The left half of a toy's gearbox closes over a finished gear train and is pushed on by a child; 100,000 a year. From the wheel shaft's axis (y, z) and the middle plane (x, left negative), it meets the other half at x −2.6 in front and 3 behind, where that half has 2.4 mm sockets at y −15, z ±9.8 and y 23.3, z ±17.6, a 0.65 mm tooth on its front wall (y −10.4) with its ledge at x 7, and a loop on its rear wall (y 20.5) whose window ends at x −6.75; it carries the shaft's 4.8 mm journal, ending at x −11.3, with 0.2 mm of float and up to 80 N of thrust while wheels are fitted, 1.5 mm gear shafts at (10.6, 0) and (7.6, 9.1) ending at x −11.4, and a 6 mm motor's nose at (9.6, −11.5), x −7. Outside, the robot's body grips 4.5 mm bars at the front socket positions, with a latch behind the upper one, a panel clip turns on a 4.6 mm bar at the upper rear one, x −7.6 to −3.15, and straps with 1.9 mm holes sit at x 0, y 16.9, z ±20.1. Two spring terminals sit with their 3.6 mm necks in the rear wall's seam, at x 3, z ±8.2.

Everything that the train needs on this side grows from one 1.8 mm wall, in injection-moulded ABS.

- **Closing:** four ribbed spigots place the halves. A loop at the front snaps over a tooth of the other half, and a tooth at the rear takes that half's loop. The loop bends 0.65 mm over 9.6 mm: 1.5 × 1.4 × 0.65 / 9.6² = 1.5 % strain, acceptable for a joint rarely opened.
- **Journal:** a 4.95 mm seat with a floor at x −11.5 gives the float. The floor is 1 mm thick, so 80 N shears it with 80 / (π × 4.95 × 1) = 5 MPa.
- **Gear shafts:** posts hold their ends, and the posts' faces keep the gears in their planes.
- **Motor:** a cradle carries the nose, and a ledge 0.3 mm before its rim keeps the motor from creeping out.
- **Straps and clip:** two lugs reach across the middle to carry the strap pins. Two slides form them. A shoulder beside the clip's seat places the clip.

The part in CadQuery (millimetres):

```python
"""Gearbox cover. The left half, which carries the two centre lugs."""

from math import acos, cos, degrees, radians, sin, tan
import cadquery as cq

DRAFT = 0.8
WALL = 1.5
CRUSH = 0.2
FINE_RIB_D, RIB_L = 0.3, 1.7  # what a child pushes together has finer and shorter ribs
SNAP_ROOM = 0.15  # past a square barb, when the pieces are seated
LEAD = 0.3  # lead-in on pins and sockets
HEAD_X = 9.0
BOX_IN, BOX_OUT = 10.7, 12.5
BAR_D, BAR_SEAT_D, SPIGOT_D, SPIGOT_L = 4.5, 4.6, 2.4, 3.3
FRONT_BAR, REAR_BAR = (-15.0, 9.8), (23.3, 17.6)
FRONT_SEAM, LUG_X = -2.6, 3.0
DECK = (-11.5, -7.6, 10.5, 12.1)
BRIDGE = (13.6, 16.4, 14.8, 16.4)
FRONT_WALL = (-10.4, -9.1, -11.0, 11.0)
REAR_WALL = (19.0, 20.5, -12.2, 12.2)
BOX_SIDE = ((FRONT_BAR[0], 12.0), (-7.6, 12.1), (-4.3, 16.7), (14.2, 16.4), (22.4, 19.6), (24.6, 15.8), (REAR_WALL[1], 13.8))
STRAP_SEAT = 20.1
STRAP_HOLE_D = 1.9
STRAP_PIN_L = 2.4
STRAP_HOLES = (-12.5, -9.5, 12.6, 16.9)  # the second and the last take pins
LUG_BOTTOM, LUG_TOP = 17.9, 23.5
LOOP_L, LOOP_T, LOOP_Z, TOOTH_H, TOOTH_Z = 9.6, 1.4, (1.8, 3.3), 0.65, 1.5  # each half has a loop that snaps over a tooth of the other
TERMINAL_Z = 8.2
TERMINAL_NECK = 3.6
MODULE = 0.4
PINION_TEETH, WHEEL_TEETH, OUTPUT_TEETH = 10, 38, 43
GEAR_HUB = 0.3
GEAR_FACE = 1.8
PINION_FACE = 3.0
GEAR_FLOAT = 0.1
GEAR_LENGTH = GEAR_HUB + GEAR_FACE + PINION_FACE
GEAR_XS = tuple(-9.7 + k * (GEAR_LENGTH + GEAR_FLOAT) / 2 for k in range(3))
GEAR_SHAFT_D = 1.5
GEAR_SHAFT_X = -11.4
GEAR_BOSS_D = 3.1
AXLE_HOLE = 3.4
AXLE_FLOAT = 0.2
OUTPUT_L, SPACER_D, SPACER_L, SPACER_PLAY, BEARING_X = 3.4, 4.8, 9.6, 0.15, 9.9
THRUST_X = OUTPUT_L / 2 + SPACER_L + AXLE_FLOAT
MOTOR_D = 6.0
MOTOR_L = 14.0
MOTOR_ROOM = 0.3
NOSE_CRADLE = (125, 328)  # round the motor's nose, clear of the first gear and the idler
STAGE = MODULE * (PINION_TEETH + WHEEL_TEETH) / 2
MOTOR_GAP = 11.5
MOTOR_BEARING = -95
UPPER_GAP = 11.9  # the second gear's pinion passes the output gear's tips by 0.5
FOOT_X = (-7.6, -3.15)
SIDES = (1, -1)


def polar(r, angle, origin=(0, 0)):
    return origin[0] + r * cos(radians(angle)), origin[1] + r * sin(radians(angle))


def corner_angle(a, b, opposite):
    return degrees(acos((a * a + b * b - opposite * opposite) / (2 * a * b)))


REAR_SHAFT = (MODULE * (PINION_TEETH + OUTPUT_TEETH) / 2, 0.0)
UPPER_SHAFT = polar(UPPER_GAP, corner_angle(UPPER_GAP, REAR_SHAFT[0], STAGE))
MOTOR_AT = polar(MOTOR_GAP, MOTOR_BEARING, REAR_SHAFT)


def across(x):
    """The workplane across the box at x, with y and z as its axes."""
    return cq.Workplane("YZ", origin=(x, 0, 0))


def block(y0, y1, z0, z1, start, end, draft=0):
    """A rectangle drawn along x. It narrows by the draft."""
    return (
        across(start)
        .center((y0 + y1) / 2, (z0 + z1) / 2)
        .rect(abs(y1 - y0), abs(z1 - z0))
        .extrude(end - start, taper=draft)
    )


def rod(at, d, start, end, draft=0):
    """A disc drawn along x. It narrows by the draft."""
    return across(start).center(*at).circle(d / 2).extrude(end - start, taper=draft)


def pin(d, length):
    """A push pin for a socket of diameter d, upright on the origin: a drafted core, and crush ribs."""
    r, slope = d / 2 - 0.02, tan(radians(0.6))
    core = (
        cq.Workplane("XZ")
        .polyline([
            (0, 0),
            (r, 0),
            (r - (length - LEAD) * slope, length - LEAD),
            (r - length * slope - LEAD, length),
            (0, length),
        ])
        .close()
        .revolve(360, (0, 0), (0, 1))
    )
    for angle in range(0, 360, 90):
        rib = (
            cq.Workplane("XY")
            .center(*polar((d + CRUSH - FINE_RIB_D) / 2, angle))
            .circle(FINE_RIB_D / 2)
            .extrude(RIB_L)
            .faces(">Z")
            .chamfer(min(0.2, FINE_RIB_D / 3))
        )
        core = core.union(rib)
    return core


def socket(at, d, start, end, lead=0.2):
    """A parallel hole towards -x with a lead-in at its start."""
    mouth = cq.Solid.makeCone(d / 2 + lead, d / 2, lead, cq.Vector(start, *at), cq.Vector(-1, 0, 0))
    return rod(at, d, start, end).union(cq.Workplane(obj=mouth))


def above_and_below(y, z):
    return [(y, side * z) for side in SIDES]


def gearbox_wall():
    """The side wall with its post, and the end walls, bars, decks and bridges that reach from it to the seams."""
    inner, outer = -BOX_IN, -BOX_OUT
    wall = (
        across(inner)
        .polyline([*BOX_SIDE, *[(y, -z) for y, z in BOX_SIDE[::-1]]])
        .close()
        .extrude(outer - inner)
    )
    for at in (*above_and_below(*FRONT_BAR), *above_and_below(*REAR_BAR)):
        wall = wall.union(rod(at, BAR_D + 0.1, inner, outer))
    post = (FRONT_BAR[0] - 2.3, FRONT_BAR[0] + 2.3)
    wall = wall.union(
        block(*post, -11.6, 11.6, inner, outer - 0.6).edges("|X").fillet(1.6).faces("<X").edges().fillet(1.2)
    )
    wall = wall.union(
        block(*post, -FRONT_BAR[1], FRONT_BAR[1], inner, -HEAD_X - 0.15).faces(">X").edges().fillet(0.9)
    )
    wall = wall.cut(block(FRONT_BAR[0] + 2.5, FRONT_WALL[0], -7.6, 7.6, inner + 1, outer - 1))
    wall = wall.cut(block(*FRONT_WALL[:2], -7.6, 7.6, outer + 0.7, outer - 1))
    wall = wall.union(block(*FRONT_WALL, inner, FRONT_SEAM, 0.6))
    wall = wall.cut(
        across(inner + 1).polyline([(-3.2, 10.2), (-0.2, 10.2), (-1.7, 13.4)]).close().extrude(outer - inner - 2)
    )

    # the upper front bar has a square corner behind, for the latch
    (y, z), r = FRONT_BAR, BAR_D / 2 + 0.03
    wall = wall.union(
        across(inner)
        .moveTo(y, z - r)
        .lineTo(y + r, z - r)
        .lineTo(y + r, z)
        .threePointArc(polar(r, 135, FRONT_BAR), (y, z - r))
        .close()
        .extrude(FRONT_SEAM - inner, taper=0.6)
    )
    wall = wall.union(rod((y, -z), 2 * r, inner, FRONT_SEAM, 0.6))
    for up in SIDES:
        wall = wall.union(block(*DECK[:2], up * DECK[2], up * DECK[3], inner, FRONT_SEAM, 0.6))
        wall = wall.union(rod((REAR_BAR[0], up * REAR_BAR[1]), BAR_D + 0.06, inner, LUG_X, 0.6))
        wall = wall.union(block(*BRIDGE[:2], up * BRIDGE[2], up * BRIDGE[3], inner, -LUG_X, 0.6))
    wall = wall.union(block(*REAR_WALL, inner, LUG_X, 0.6))
    wall = wall.cut(
        cq.Workplane("XZ", origin=(0, REAR_WALL[0] - 0.5, 0))
        .pushPoints(above_and_below(LUG_X, TERMINAL_Z))
        .circle(TERMINAL_NECK / 2 + 0.1)
        .extrude(-(REAR_WALL[1] - REAR_WALL[0] + 0.6))
    )

    # bearing for a spacer of the wheel shaft; its floor takes the end thrust, and the hexagon passes clear
    wall = wall.union(rod((0, 0), SPACER_D + 2.4, inner, -BEARING_X))
    wall = wall.cut(socket((0, 0), SPACER_D + SPACER_PLAY, -BEARING_X, -THRUST_X, LEAD))
    wall = wall.cut(socket((0, 0), AXLE_HOLE, -THRUST_X, outer - 1))

    # this half's loop, and the tooth for the other half's
    face, ledge = FRONT_WALL[0], FRONT_SEAM + LOOP_L
    wall = wall.union(block(face - 0.5, face + 0.5, -LOOP_Z[1], LOOP_Z[1], inner, FRONT_SEAM, 0.55))
    wall = wall.union(
        block(face - LOOP_T, face, -LOOP_Z[1], LOOP_Z[1], inner, ledge + 1.6, 0.55).faces(">X").chamfer(LEAD)
    )
    wall = wall.cut(block(face - LOOP_T - 0.3, face, -LOOP_Z[0], LOOP_Z[0], inner, ledge + SNAP_ROOM, 0.55))
    face, ledge = REAR_WALL[1], LUG_X - LOOP_L
    root, land, crest = (face + height for height in (-0.5, 0.04, TOOTH_H))
    tooth = [(inner, root), (inner, face), (ledge, land), (ledge, crest), (ledge + 0.4, crest), (ledge + 2.6, root)]
    return wall.union(cq.Workplane("XY").polyline(tooth).close().extrude(TOOTH_Z, both=True))


def centre_lug():
    """The upper centre lug: a ramp for the strap, and a knuckle over the rear bar."""
    under = BRIDGE[2] + 0.1
    ramp = (
        across(-LUG_X)
        .polyline([
            (9.9, 17.2),
            (BRIDGE[0], under),
            (BRIDGE[1], under),
            (BRIDGE[1] + STRAP_SEAT - under, STRAP_SEAT),
            (15.1, STRAP_SEAT),
            (9.9, 17.9),
        ])
        .close()
        .extrude(2 * LUG_X, taper=DRAFT)
    )
    y, r = REAR_BAR[0] - 0.4, 5.3
    knuckle = (
        across(-LUG_X)
        .moveTo(19.15, LUG_TOP - 2 * r)
        .lineTo(y, LUG_TOP - 2 * r)
        .threePointArc((y + r, LUG_TOP - r), (y, LUG_TOP))
        .lineTo(19.15 + 0.8, LUG_TOP)
        .tangentArcPoint((-0.8, -0.8))
        .close()
        .extrude(2 * LUG_X, taper=DRAFT)
        .intersect(block(15, 35, LUG_BOTTOM, 30, -LUG_X, LUG_X, DRAFT))
    )
    return ramp.union(knuckle)


def cradle(r0, r1, start, end, x, draft):
    """Part of a ring round the motor, from the side wall to x, with all its flanks drafted."""
    length = x + BOX_IN
    ring = rod(MOTOR_AT, 2 * r1, -BOX_IN, x, draft).cut(rod(MOTOR_AT, 2 * r0, -BOX_IN, x, -draft))
    first, last = (
        cq.Workplane("YZ", origin=(-BOX_IN, *MOTOR_AT))
        .transformed(rotate=(0, 0, angle))
        .center(0, 5)
        .rect(20, 10)
        .extrude(length, taper=draft)
        for angle in (start, end - 180)
    )
    return ring.intersect(first.union(last))


cover = gearbox_wall()
lug = centre_lug().union(
    pin(STRAP_HOLE_D, STRAP_PIN_L + 0.5).translate((0, STRAP_HOLES[3], STRAP_SEAT - 0.5))
)
cover = cover.union(lug).union(lug.mirror("XY"))

# shoulder and seat for the panel bracket's clip
cover = cover.union(rod(REAR_BAR, BAR_SEAT_D + 0.9, -BOX_IN, FOOT_X[0] - 0.15, DRAFT))
cover = cover.union(rod(REAR_BAR, BAR_SEAT_D, FOOT_X[0] - 0.15, -LUG_X))

spigot = pin(SPIGOT_D, SPIGOT_L).rotate((0, 0, 0), (0, 1, 0), 90)
for bar, seam in ((FRONT_BAR, FRONT_SEAM), (REAR_BAR, LUG_X)):
    for at in above_and_below(*bar):
        cover = cover.union(spigot.translate((seam, *at)))
        cover = cover.cut(rod(at, SPIGOT_D, -BOX_OUT - 1, seam - WALL, 0.6))

# posts that hold one end of a gear shaft, and that the gears run against
for at, gear_x in ((UPPER_SHAFT, GEAR_XS[1]), (REAR_SHAFT, GEAR_XS[0])):
    cover = cover.union(rod(at, GEAR_BOSS_D, gear_x - GEAR_FLOAT, -BOX_IN, -0.6))
    cover = cover.cut(socket(at, GEAR_SHAFT_D + 0.02, gear_x - GEAR_FLOAT, GEAR_SHAFT_X - 0.05))

# a cradle carries the motor's nose, and a ledge before the rim of its can keeps it in its tube; the shaft's end stands free
cover = cover.union(cradle(MOTOR_D / 2 - 0.05, MOTOR_D / 2 + 1.4, *NOSE_CRADLE, 2.5 - MOTOR_L / 2, DRAFT))
cover = cover.union(
    cradle(MOTOR_D / 2 - 0.3, MOTOR_D / 2 + 0.5, NOSE_CRADLE[0] + 3, NOSE_CRADLE[1] - 3, -MOTOR_L / 2 - MOTOR_ROOM, 0.6)
)

result = cover
```
